This link keeps a robot's load level. It joins two ball-jointed rod ends, and its length sets the level.

- Eye centres: 560 mm apart, adjustable by a few millimetres with the rod ends fitted.
- Rod ends: M16 sockets, one right-hand and one left-hand. Their mouths are 64 from the eye's centre, with 28 mm of thread.
- A lock nut 8 mm thick goes on each end.
- Force: up to 8 kN, pull or push, when the arm hits a stop.
- A cable sleeve is tied alongside and lies 11 mm from the link's axis.
- Fitters adjust it on the assembled arm with an ordinary spanner.

300 a year, in a dry, dusty hall.

Opposite threads in the two sockets let one plain bar act as a turnbuckle. A full turn changes the length by twice the 2 mm pitch, 4 mm.

I turn it from 20 mm C45, which stays 1 mm clear of the cable sleeve. As a strut over 560 mm it would buckle at about 52 kN, against 8. In the M16 threads, 8 kN on 157 mm² is 51 MPa.

The bar is 478 long, so each end sits 23 deep in its socket with 5 mm left to screw in. Each thread is 38 long. That covers the 23 engaged, the 8 of the lock nut and 7 to spare, for screwing further in and for backing the nut off. One end is cut right-hand, the other left-hand. Two flats, 17 across and 16 long, take the spanner. They start 130 from the first eye, well clear of the lock nut.

CAD program (CadQuery, mm):

```python
"""Rear rod."""

import cadquery as cq

ARM_L = 560

ROD_END_L = 64
ROD_D, ROD_THREAD, ROD_ENGAGED, ROD_THREAD_L, ROD_FLATS, ROD_FLAT_L = 20, 16, 23, 38, 17, 16


def rod_blank(centres, edge=1.5):
    """z runs from the first pin; the first end has a right-hand thread, the other a left-hand one."""
    a, b = ROD_END_L - ROD_ENGAGED, centres - ROD_END_L + ROD_ENGAGED
    threads = (
        cq.Workplane("XY", origin=(0, 0, a))
        .circle(ROD_THREAD / 2)
        .extrude(b - a)
        .faces("<Z or >Z")
        .edges()
        .chamfer(edge)
    )
    body = (
        cq.Workplane("XY", origin=(0, 0, a + ROD_THREAD_L))
        .circle(ROD_D / 2)
        .extrude(b - a - 2 * ROD_THREAD_L)
        .faces("<Z or >Z")
        .edges()
        .chamfer(edge)
    )
    return body.union(threads)


ROD_FLAT_Z = 130
centres = ARM_L

# spanner flats
flats = (
    cq.Workplane("XY", origin=(0, 0, ROD_FLAT_Z))
    .pushPoints([(side * (ROD_FLATS / 2 + 5), 0) for side in (1, -1)])
    .rect(10, ROD_D)
    .extrude(ROD_FLAT_L)
)

rod = rod_blank(centres).cut(flats)

result = rod
```
